A lever at the front of a server's drive tray pulls the tray into its bay and pushes it out. In mm from its upright 4 mm pin (x forward, y right) and the tray's underside (z):
- The bay wall fills y −7.9 to −8.9 and ends at x 3.4. Its window, z 18.5 to 25, has its front edge at x −0.4. The next tray starts at y −10.9.
- The last 30° of closing draw the tray in by 4, against 50 N; opening from 30 to 60° pushes it out.
- Hinge slots are open at z 2.5 to 5.3 and 19.4 to 24.
- Shut, it leans 3.4° forward, in a front 27.4 high. A button starts 78.5 along it.
- A catch 10 high grips it 72 along, at mid-height.
- A 0.6 spring wire pushes its back 21.9 along, z 9.4.
- Its open tip takes 50 N, with a stop 6.8 to 10.1 behind the pin.
- Cooling air must pass.

The claw settles the material. It reaches through the window and bears 8.9 mm from the pin, which gives about 8.9 × sin 30° = 4.5 mm of draw. With 50 N on the open tip, its end meets the stop with 423 N, or about 140 MPa at its narrowest section. That is too much for plastic, so the lever is die-cast in zinc.

A horn in front of the claw pushes on the wall's end during the second 30°. One slide forms the gap between the two.

The face is a 1.8 mm skin with a rim, stiffened by two 1.5 mm ribs that are deepest near the hinge. Four vents of 13.7 × 18.5 mm let air through.

The lip for the catch is cast through a window in the face and needs no slide. Two small cheeks behind the first bar guide the spring's wire. Both hinge lugs are drilled in line to 4.2 mm, a free fit on the pin.

CAD program (CadQuery, mm):

```python
"""Lever, about its pin, with z from the tray's underside. It is drawn without its lean of 3.4 degrees: y runs along the lever."""

from math import radians, tan
import cadquery as cq

SIDES = (-1, 1)
CORNER_R = 0.5
HEIGHT = 27.4
DRAFT, WALL, PLATE, ROOT_R, PLAY = 0.6, 1.8, 2.5, 0.4, 0.3
SLOT_Z = (19.4, 24)  # the claw's slot
PIN_D = 4
LEVER_HOLE = PIN_D + 0.2
FACE, BACK, GAP, TIP_LAND, CAST_DRAFT = 11, 7.2, 0.5, 0.5, 1.6
HEEL_Y, TIP_Y = (-1.8, 0.9), (74.2, 77.1)  # at the back, at the face
SKIN = FACE - WALL
HEEL = [(BACK, HEEL_Y[0]), (SKIN, HEEL_Y[1])]
RIM, NOTCH = 1.5, 1.2
WEB_Z, WEB, LUG, LUG_Y, HUB_R = PLATE + PLAY, 1.5, 2, 7, 3.4  # ribs and lugs
CLAW_Z = (SLOT_Z[0] + 0.2, SLOT_Z[1] - 0.2)
CLAW = [(-4.5, 0), (-4.5, -9.1), (-1.6, -10.4, 1), (0.5, -10.4, 0.5), (-0.6, -6.2, 0.8), (3, -5.6, 3), (5.3, -3.6, 0.8)]
HORN = (8, -5.6, 0.5)
VENT_Y, VENT_W, VENT_H = [14 + 15.7 * i for i in range(4)], 13.7, 18.5  # with the ways past the button, 42% is open
LIP_X, LIP_Y, LIP_H = (2.6, 4.8), (70, 72.4), 10  # what the catch holds
WIND_PITCH = 0.65
WIND_TURNS = 6
WIND_Z, LEG_ANGLES, LEG_SEAT = 5.2, (-78, 70.5), 1  # the wire's heading into the coil and out of it
WIND_ANGLE = 360 * WIND_TURNS + LEG_ANGLES[1] - LEG_ANGLES[0]
WIND_H = WIND_PITCH * WIND_ANGLE / 360


def outline(corners):
    """A face from corners (u, v) or (u, v, radius)."""
    points = [tuple(c)[:2] for c in corners]
    face = cq.Sketch().polygon([*points, points[0]])
    for u, v, *radius in corners:
        if any(radius):
            face = face.vertices(cq.selectors.NearestToPointSelector((u, v, 0))).fillet(radius[0]).reset()
    return face


def rounded(u0, u1, v0, v1, r0=0, r1=None):
    """Corners of a rectangle, with radius r0 at u0 and r1 at u1."""
    r1 = r0 if r1 is None else r1
    return [(u0, v0, r0), (u1, v0, r1), (u1, v1, r1), (u0, v1, r0)]


def upright(corners, z0=0, z1=HEIGHT):
    """A prism over an outline in plan."""
    return cq.Workplane("XY", origin=(0, 0, z0)).placeSketch(outline(corners)).extrude(z1 - z0)


def drafted(x0, x1, *section, draft=DRAFT):
    """A block with the section (y0, y1, z0, z1, radii) at x0, which narrows by the draft toward x1."""
    return cq.Workplane("YZ", origin=(x0, 0, 0)).placeSketch(outline(rounded(*section))).extrude(x1 - x0, taper=draft)


def cast(*sizes):
    """The same block with a die casting's draft."""
    return drafted(*sizes, draft=CAST_DRAFT)


def lever_hollows():
    """The hollow back, and a notch in the heel beside each lug."""
    notch = rounded(BACK, BACK + NOTCH, HEEL_Y[0] - 1, HUB_R)
    return [cast(BACK, SKIN, HEEL_Y[1] + GAP, TIP_Y[1] + 1, RIM, HEIGHT - RIM),
            upright(notch, RIM, WEB_Z + PLAY), upright(notch, HEIGHT - WEB_Z - PLAY, HEIGHT - RIM)]


def lever_windows():
    """The vents, and the window through which the lip is cast."""
    vent, lip = (((HEIGHT - h) / 2, (HEIGHT + h) / 2) for h in (VENT_H, LIP_H + 2 * GAP))
    vents = [cast(FACE, SKIN, y - VENT_W / 2, y + VENT_W / 2, *vent, 1) for y in VENT_Y]
    window = cast(FACE, LIP_X[1], LIP_Y[0] - GAP, LIP_Y[1] + GAP, *lip)
    return vents + [window.faces("<X").edges("<Y").fillet(ROOT_R)]


def claw_plan():
    return upright([*CLAW, HORN, HEEL[1], (SKIN, LUG_Y), (-2.4, LUG_Y - PLAY, 1)])


def lever_casting():
    plan = [HEEL[0], (FACE, HEEL_Y[1]), (FACE, TIP_Y[1]), (FACE - TIP_LAND, TIP_Y[1]), (BACK, TIP_Y[0])]
    rib = [*HEEL, (SKIN, LIP_Y[0]), (LIP_X[0], LIP_Y[0] - 0.2), (LIP_X[0], 24), (-1, 9, 3), (-1, 5.7, 0.8), (5.3, 5, 2), (BACK, 2.5)]
    shrink = (SKIN - BACK) * tan(radians(CAST_DRAFT))
    lever = cast(BACK, FACE, HEEL_Y[0] - 1, TIP_Y[1] + 1, 0.1, HEIGHT - 0.1).intersect(upright(plan))
    for hollow in lever_hollows():
        lever = lever.cut(hollow)

    # Two ribs, deepest next to the lugs
    for z in (WEB_Z, HEIGHT - WEB_Z - WEB):
        lever = lever.union(cast(SKIN, -HUB_R, -TIP_Y[0], TIP_Y[0], z, z + WEB).intersect(upright(rib)))

    # The lower lug
    lug_plan = (
        upright([(0, -HUB_R), *HEEL, (SKIN, LUG_Y), (-1, LUG_Y - PLAY, 1), (-3.1, 1)])
        .union(cq.Workplane("XY").circle(HUB_R).extrude(HEIGHT))
    )
    lever = lever.union(cast(SKIN, -HUB_R, -TIP_Y[0], TIP_Y[0], WEB_Z, WEB_Z + LUG).intersect(lug_plan))

    # The upper lug, with claw and horn; the horn's draft runs toward the face
    claw = (
        cast(SKIN, CLAW[0][0], -TIP_Y[0], TIP_Y[0], *CLAW_Z)
        .cut(upright([(BACK, -TIP_Y[0]), (SKIN, -TIP_Y[0]), *HEEL[::-1]]))
        .union(cast(BACK, FACE, -TIP_Y[0], HEEL_Y[1], CLAW_Z[0] + shrink, CLAW_Z[1] - shrink))
        .intersect(claw_plan())
    )
    lever = lever.union(claw)

    # Cross wall with the lip
    lever = (
        lever
        .union(cast(SKIN, LIP_X[0], LIP_Y[0] - WALL, LIP_Y[0], WEB_Z + WEB / 2, HEIGHT - WEB_Z - WEB / 2))
        .union(upright(rounded(*LIP_X, LIP_Y[0] - 1, LIP_Y[1], CORNER_R, 0), (HEIGHT - LIP_H) / 2, (HEIGHT + LIP_H) / 2))
    )

    # The long roots on the skin, without its open edge at the tip
    lever = lever.edges().filter(
        lambda e: abs(e.Center().x - SKIN) < 0.01 and e.Center().y < LIP_Y[1] and e.Length() > HEIGHT / 2
    ).fillet(ROOT_R)
    for window in lever_windows():
        lever = lever.cut(window)

    # Two cheeks behind the first bar, between which the spring's leg lies
    cheeks = (
        cq.Workplane("YZ", origin=(SKIN, sum(VENT_Y[:2]) / 2, WIND_Z + WIND_H))
        .pushPoints([(0, side * LEG_SEAT) for side in SIDES])
        .rect(2, LEG_SEAT)
        .extrude(-1.5)
    )
    return lever.union(cheeks)


result = lever_casting().cut(cq.Workplane("XY").circle(LEVER_HOLE / 2).extrude(HEIGHT))
```
